A walking toy robot slips on smooth floors and tables if hard plastic touches them. Each foot needs a grippy tread, glued under its sole.

- The sole's underside is flat. From the ankle axis, the flat reaches 11.9 mm inward, 47.4 outward, 49.9 forward and 41.9 back. Its corner radii are about 15 mm (inner toe), 29 (outer toe), 25 (outer heel) and 12 (inner heel). Beyond the flat the edge curves up.
- Four screw holes, 4.6 mm across, open in it at (outward, rearward) -3, -34; 27, -31; 25, 23; and -4, 25. The screws must stay reachable with the tread on.
- The robot may stand on one foot: up to 1.1 kg. It balances by its weight alone, so the tread should use nearly the whole flat and not be spongy.
- Left and right soles are mirror images. 60,000 treads a year.

Rubber gives the grip, and a flat shape lets it be die-cut from sheet with no mould. At 1 mm it is thin enough to give little under the robot's weight, so the ankle doesn't rock on it.

The outline follows the sole's flat about 0.5 mm inside its edge: 58.3 mm wide and 90.8 mm long. That keeps nearly all the area for balance, while no rim hangs over the curve where it could peel.

Four 5 mm holes, 0.2 mm larger all round than the sole's, leave the screws free even if the pad is laid slightly off. Both faces are alike, so a pad turned over fits the other foot and one die cuts them all.

CAD program (CadQuery, mm):

```python
"""Sole pad."""

import cadquery as cq

HEAD_ROOM = 4.4
PAD_T = 1
SHOE = (-13, 48.5, -51, 43, 16, 30, 26, 13)
SOLE_SCREWS = [(-3, -34), (27, -31), (25, 23), (-4, 25)]


def foot_blank(height, inset=0.0):
    """The foot's outline, moved in by the inset, as a plate of the given height."""
    inner, outer, toe, heel, *radii = SHOE
    inner, outer, toe, heel = inner + inset, outer - inset, toe + inset, heel - inset
    r1, r2, r3, r4 = [r - inset for r in radii]
    return (
        cq.Workplane("XY", origin=(inner, toe, 0))
        .box(outer - inner, heel - toe, height, centered=False)
        .edges("|Z and <X and <Y").fillet(r1)
        .edges("|Z and >X and <Y").fillet(r2)
        .edges("|Z and >X and >Y").fillet(r3)
        .edges("|Z and <X and >Y").fillet(r4)
    )


def make_sole_pad():
    return (
        foot_blank(PAD_T, inset=1.6)
        .faces(">Z").workplane(origin=(0, 0, 0))
        .pushPoints(SOLE_SCREWS)
        .hole(HEAD_ROOM + 0.6)
    )


result = make_sole_pad()
```
